This is the underside of a 3 kg bench mixer. It carries an iron ballast with the drive, stands on four rubber feet and closes the housing. Heights are from the bench; x and y (backwards) are from the drive's axis. The shell meets it at 36 mm: 107 wide, front at -89.5, back of 53.5 radius centred at y 3, with a rebate 1.25 inside the outline and 2.5 high. M3 x 12 screws rise into the shell at (±47.5, -50) and (±16.2, 47.6). M5 foot studs enter 7 mm from a height of 13, at (±37, -70) and (±29, 31). The ballast is held by M5 x 16 screws, resting at 28 over (±24, -48) and at 23.8 over (0, 30). A setting screw above (-5, -45.7) needs a key from below. Moving screw heads sink to 20.1 at (±26, -30); fixed ones end at 21.6 over (±26, 30). It bears 80 N down, 13 N sideways, drips and ethanol. We need 10,000 a year.

The part needs many bosses at fixed heights in one thin tray, so it is die cast in A380, then drilled, tapped and powder coated. The wall is 3 mm. The floor's inside lies at 17 mm, which leaves 3.1 mm under the lowest screw heads.

Each leg is 24 mm across with 2 degrees of draft. It is cored round a central post, so the metal stays even while the M5 thread is 8 mm long, for the stud's 7. The posts end at 21 mm; the rear ones can't be longer, as the fixed screw heads are only 0.6 mm above them. The ballast bosses end at 28 and 23.8 mm, and their screw heads sit in tapered pockets from below. The shell screws clamp 4 mm of metal, which leaves 8 mm of each in the shell.

A lip 2 mm high stands 1.75 mm inside the outline. It locates the shell with 0.5 mm of play, enough for two cast and coated parts. The 6 mm hole under the setting screw admits the key and lets spills out.

The part in FreeCAD (millimetres):

```python
"""Base. Heights are from the bench; the drive's axis stands at y = 18, behind the origin."""

import math
import FreeCAD as App
import Part
from FreeCAD import Vector


def pos(x=0, y=0, z=0):
    return App.Placement(Vector(x, y, z), App.Rotation())


def turn(degrees):
    return App.Placement(Vector(), App.Rotation(Vector(0, 0, 1), degrees))


HALF, FRONT, BACK_Y = 53.5, -71.5, 21  # half width, front face and centre of the round back, at the seam
FLOOR = 14
SEAM = 36
TAPER = 1.5
BASE_SLOPE = 9
CORNER_R = 12
WALL, ROOT_R = 3, 0.8
LIP_H = 2
LIP_INSET = 1.75
FLOOR_HALF, BEVEL = 37, 47
LEGS = [(side * x, y) for x, y in ((37, -52), (29, 49)) for side in (1, -1)]
LEG_Z, LEG_D, LEG_H, LEG_THREAD = 13, 24, 17, 8
BOSS_X = 47.5
BOSS_Y = -32
BOSS_ANGLE = 70
SCREW_SEAT = 32
SHELL_SCREWS = [pos(0, y) * turn(a) * pos(BOSS_X, 0) for y, a in ((BOSS_Y, 0), (BOSS_Y, 180), (BACK_Y, BOSS_ANGLE), (BACK_Y, 180 - BOSS_ANGLE))]
AXIS_Y = 18
LEAF_T = 0.38
LEAF_FREE = 48
BAR_W = 12
BAR_T = 1.9
CLAMP_Y = (LEAF_FREE + BAR_W) / 2
STRUT_L = 50
BALLAST_Z = 28
PLATE_T = 3.04
PLATE_Z = BALLAST_Z + STRUT_L
PLATE_TOP = PLATE_Z + PLATE_T
LEAF_Z = PLATE_TOP, BALLAST_Z - BAR_T - LEAF_T
CLAMP_BOTTOM = LEAF_Z[1] - BAR_T
BALLAST_SCREWS = [(0, CLAMP_Y, CLAMP_BOTTOM), (-24, -48, BALLAST_Z), (24, -48, BALLAST_Z)]
BALLAST_HOLE = 5.5
BALLAST_SEAT = 3.5
TAB_X = -12
TAB_ROOT = -CLAMP_Y - BAR_W / 2
TAB_GAP = 1.5
TAB_R = 2
TAB_BEND = TAB_ROOT - TAB_GAP
TAB_FACE = TAB_BEND - TAB_R - PLATE_T
SWITCH_T = 6.4
TRIP_AT = (TAB_X + 7, TAB_FACE - SWITCH_T / 2)
TRIP_HOLE = 6
AXIS = pos(0, AXIS_Y)


def tan(degrees):
    return math.tan(math.radians(degrees))


def d_plan(half, front, z, corner=0):
    """Square in front and round behind."""
    x, y = half - corner, front + corner
    k = corner * (1 - math.sqrt(0.5))
    edges = [Part.LineSegment(Vector(-half, BACK_Y, z), Vector(-half, y, z))]
    if corner:
        edges.append(Part.Arc(Vector(-half, y, z), Vector(-half + k, front + k, z), Vector(-x, front, z)))
    edges.append(Part.LineSegment(Vector(-x, front, z), Vector(x, front, z)))
    if corner:
        edges.append(Part.Arc(Vector(x, front, z), Vector(half - k, front + k, z), Vector(half, y, z)))
    edges.append(Part.LineSegment(Vector(half, y, z), Vector(half, BACK_Y, z)))
    edges.append(Part.Arc(Vector(half, BACK_Y, z), Vector(0, BACK_Y + half, z), Vector(-half, BACK_Y, z)))
    return Part.Wire([e.toShape() for e in edges])


def seam_plan(inset, z):
    return d_plan(HALF - inset, FRONT + inset, z, corner=CORNER_R - inset)


def front_corners(part):
    return [e for e in part.Edges if e.CenterOfMass.y < -BACK_Y and e.BoundBox.ZLength > 1]


def base_body(inset=0):
    half, front, depth = HALF - inset, FRONT + inset, SEAM - LEG_Z
    body = Part.makeLoft([
        d_plan(half, front, SEAM),
        d_plan(half - depth * tan(TAPER), front + depth * tan(BASE_SLOPE), LEG_Z),
    ], True, True)
    body = body.makeFillet(CORNER_R - inset, front_corners(body))

    half = FLOOR_HALF + (SEAM - FLOOR) * tan(BEVEL) - inset * math.hypot(1, tan(BEVEL))
    floor = FLOOR + inset
    run = (SEAM - floor) * tan(BEVEL)
    bevel = Part.makeLoft([
        d_plan(half, 2 * FRONT, SEAM),
        d_plan(half - run, 2 * FRONT + run, floor),
    ], True, True)
    bevel = bevel.makeFillet(5 - inset, [e for e in bevel.Edges if e.CenterOfMass.z < floor + 0.1])
    body = body.common(bevel).removeSplitter()

    rise = LEG_H - inset
    legs = [
        Part.makeCone(LEG_D / 2 - inset, LEG_D / 2 - inset + rise * tan(2), rise, Vector(x, y, LEG_Z + inset))
        for x, y in LEGS
    ]
    return body.fuse(legs).removeSplitter()


def post_roots(room, place, d):
    """Edges where the side of a post meets the walls and floor."""
    top = place.Base
    roots = []
    for e in room.Edges:
        p = e.valueAt((e.FirstParameter + e.LastParameter) / 2)
        drop = top.z - p.z
        radius = math.hypot(p.x - top.x, p.y - top.y)
        if drop > 0.1 and abs(radius - d / 2 - drop * tan(3)) < 0.01 and type(e.Curve) is not Part.Line:
            roots.append(e)
    return roots


def base_room():
    room = base_body(WALL)
    for places, d in (
        ([pos(*at, LEG_Z + LEG_THREAD) for at in LEGS], 10),
        ([AXIS * pos(*at) for at in BALLAST_SCREWS], 14.5),
        ([place * pos(z=SEAM) for place in SHELL_SCREWS], 11),
    ):
        posts = []
        for place in places:
            height = place.Base.z - LEG_Z
            post = Part.makeCone(d / 2 + height * tan(3), d / 2, height, Vector(0, 0, -height))
            post.Placement = place
            posts.append(post)
        room = room.cut(posts).removeSplitter()
        room = room.makeFillet(ROOT_R, [e for place in places for e in post_roots(room, place, d)])
    return room


def base_casting():
    base = base_body().cut(base_room())
    # lip
    draft = LIP_H * tan(2)
    outer = Part.makeLoft([seam_plan(LIP_INSET, SEAM), seam_plan(LIP_INSET + draft, SEAM + LIP_H)], True, True)
    inner = Part.makeLoft([seam_plan(WALL - 0.1, SEAM), seam_plan(WALL - 0.1 - draft, SEAM + LIP_H)], True, True)
    base = base.fuse(outer.cut(inner)).removeSplitter()
    recesses = [
        Part.makeCone(4.1, 3.2, SCREW_SEAT - FLOOR, Vector(place.Base.x, place.Base.y, FLOOR))
        for place in SHELL_SCREWS
    ]
    for x, y, top in BALLAST_SCREWS:
        recesses.append(Part.makeCone(5.2, 4.7, top - BALLAST_SEAT - FLOOR, Vector(x, AXIS_Y + y, FLOOR)))
    return base.cut(recesses).removeSplitter()


def hole(place, radius):
    return Part.makeCylinder(radius, 2 * SEAM, Vector(place.Base.x, place.Base.y, 0))


holes = [hole(place, 1.7) for place in SHELL_SCREWS]
holes += [hole(pos(*at), 2.5) for at in LEGS]  # M5
holes += [hole(AXIS * pos(*at), BALLAST_HOLE / 2) for at in BALLAST_SCREWS]
holes.append(hole(AXIS * pos(*TRIP_AT), TRIP_HOLE / 2))  # lets a key in to the trip screw, and spills out

result = base_casting().cut(holes).removeSplitter()
Part.show(result)
```
